Torque leaves a robot's elbow gear through this piece and enters the forearm: 140 N m rated, 204 N m peak, reversing.

The datum is the shoulder in the forearm's spigot. The spigot is Ø100 H7 inside, Ø109 outside and 17.3 mm deep; the shoulder's bore is Ø88. Twelve countersunk M4 × 10 screws come in radially, 11.5 mm above the shoulder, the first at 15°. A Ø4 dowel stands 5 mm out of the shoulder at radius 47, at 180°.

The gear's output ring is Ø84.96, seats 7 mm above the shoulder and has sixteen M4 threads on Ø77. A cable tube, Ø21.96, passes through the centre. Its Ø42 flange lies on the shoulder side with an O-ring and three M3 screws on Ø34 from 60°.

The drive must slide out by hand for service. 1,000 a year.

The radial screws have to pull the spigot onto this part hard enough for friction to carry the torque. At 3 N m each M4 gives about 3.7 kN. Twelve of them, with friction of 0.12 at 50 mm radius, hold about 270 N m against the 204 peak. A loose fit uses up part of that, so it has to be tested. C45 steel gives the short threads strength.

A 7 mm disc takes the gear screws. Round it stands a rim 7.5 mm thick, which encloses the gear's ring and gives each radial screw nearly 6 mm of thread.

The pilot is Ø99.96 and slides in cold. Its first 3 mm taper by 0.4 mm on diameter, so it does not jam. The dowel should only clock the part: it enters a radial slot, 4.02 wide with a chamfered mouth, and centring is the pilot's task. So the slot runs on past the dowel: its inner end is centred at radius 46.5 and leaves the dowel 0.51 mm inward. An end rounded about the dowel's own centre would leave 0.01 mm, less than the pilot's play of 0.02 mm a side, and the dowel could bind or push the part off centre. A 1.4 mm chamfer at the centre bore seats the O-ring.

The part in CadQuery (millimetres):

```python
"""Elbow output flange. z = 0 is the joint's turning seam: the shoulder in the spigot lies at z = -2, and z points from there to the gear."""

import math
import cadquery as cq

PLAY = 0.04
SLIDING = 0.02  # a floating bearing ring in its seat, and a dowel in its slot
SLOT_RUN = 0.5  # the slot runs on past the dowel toward the axis, so that the pilot alone centres the flange
NOSE_TAPER, NOSE_LENGTH = 0.4, 3  # leads an output flange into its spigot without jamming
LEAD = 0.5  # lead-in chamfer
EDGE = 0.3  # broken edge
CLEAR = {2: 2.4, 2.5: 2.9, 3: 3.4, 4: 4.5, 5: 5.5, 6: 6.6, 8: 9}
TUBE_CORD = 1  # O-ring under the cable tube's flange


class Bolts:
    """A screw circle: its thread m, and the angles and points of its screws."""


def screw_circle(m, count, circle, first=0):
    """A screw circle from its thread, count, circle diameter and the angle of the first."""
    bolts = Bolts()
    bolts.m, bolts.angles = m, [first + 360 * k / count for k in range(count)]
    bolts.points = [polar(circle / 2, a) for a in bolts.angles]
    return bolts


def polar(radius, angle):
    return radius * math.cos(math.radians(angle)), radius * math.sin(math.radians(angle))


class ArmRear:
    """The cable tube's sizes."""

    tube_d, tube_bolts = 22, screw_circle(3, 3, 34, 60)


class Elbow:
    """The elbow joint's sizes. z runs from the turning seam to the cap."""

    rear = ArmRear
    port_bore, flange_d, flange_thick, dowel = 88, 100, 7, (4, 10)
    rim_bolts, rim_at = screw_circle(4, 12, 109, 15), 9.5
    gear_front, spline_d, spline_length = 5, 85, 11
    output_bolts = screw_circle(4, 16, 77)
    flange_front = gear_front - flange_thick
    spigot_top = gear_front + spline_length - 0.7
    dowel_at = (-(flange_d + port_bore) / 4, 0)


def outline(*corners):
    """(radius, z) points of a turned section from its corners (diameter, z) or (diameter, z, chamfer)."""
    spots, points = [cq.Vector(c[0] / 2, c[1], 0) for c in corners], []
    for k, corner in enumerate(corners):
        neighbours = (spots[k - 1], spots[(k + 1) % len(spots)])
        points += [spots[k] + (n - spots[k]).normalized() * corner[2] for n in neighbours] if len(corner) > 2 else [spots[k]]
    return [(p.x, p.y) for p in points]


def turned(points):
    """Revolves a section about the z axis."""
    return cq.Workplane("XZ").polyline(points).close().revolve(360, (0, 0, 0), (0, 1, 0))


def holes(points, d, z0, z1):
    """Tools for holes along the z axis, from z0 to z1."""
    return cq.Workplane("XY", origin=(0, 0, z0)).pushPoints(points).circle(d / 2).extrude(z1 - z0)


def output_flange_outline(s):
    """A g6 pilot in the link's H7 spigot: it slides in cold, is turned until the dowel drops into its slot, and slides out again once the rim screws are out.
    At 3 N m these draw the spigot onto it, and friction alone holds about 270 N m; at the widest fit about 210."""
    d, bore = s.flange_d - PLAY, s.rear.tube_d
    return outline((bore, s.flange_front, 1.4 * TUBE_CORD), (d - NOSE_TAPER, s.flange_front, LEAD), (d, s.flange_front + NOSE_LENGTH), (d, s.spigot_top, EDGE),
                   (s.spline_d, s.spigot_top, LEAD), (s.spline_d, s.gear_front), (bore, s.gear_front))


def dowel_slot(s):
    """Width and depth of the radial slot in an output flange."""
    return s.dowel[0] + SLIDING, s.dowel[1] / 2 + 0.5


s = Elbow

piece = (
    turned(output_flange_outline(s))
    .cut(holes(s.output_bolts.points, CLEAR[s.output_bolts.m], s.flange_front, s.gear_front))
    .cut(holes(s.rear.tube_bolts.points, s.rear.tube_bolts.m, s.flange_front, s.gear_front))
)

width, depth = dowel_slot(s)
slot_end = (s.dowel_at[0] + SLOT_RUN, 0)
slot_length = 2 * (slot_end[0] + s.flange_d / 2) + width
slot = (
    cq.Workplane("XY", origin=(-s.flange_d / 2, 0, s.flange_front))
    .slot2D(slot_length, width)
    .extrude(depth)
)
lead_in = cq.Solid.makeCone(width / 2 + LEAD, 0, width / 2 + LEAD, cq.Vector(*slot_end, s.flange_front), cq.Vector(0, 0, 1))
piece = piece.cut(slot).cut(cq.Workplane(obj=lead_in))

outer, inner = s.flange_d / 2, s.spline_d / 2 - 1
rim_hole = cq.Workplane("YZ", origin=(inner, 0, s.rim_at)).circle(s.rim_bolts.m / 2).extrude(outer - inner)
for angle in s.rim_bolts.angles:
    piece = piece.cut(rim_hole.rotate((0, 0, 0), (0, 0, 1), angle))

result = piece
```
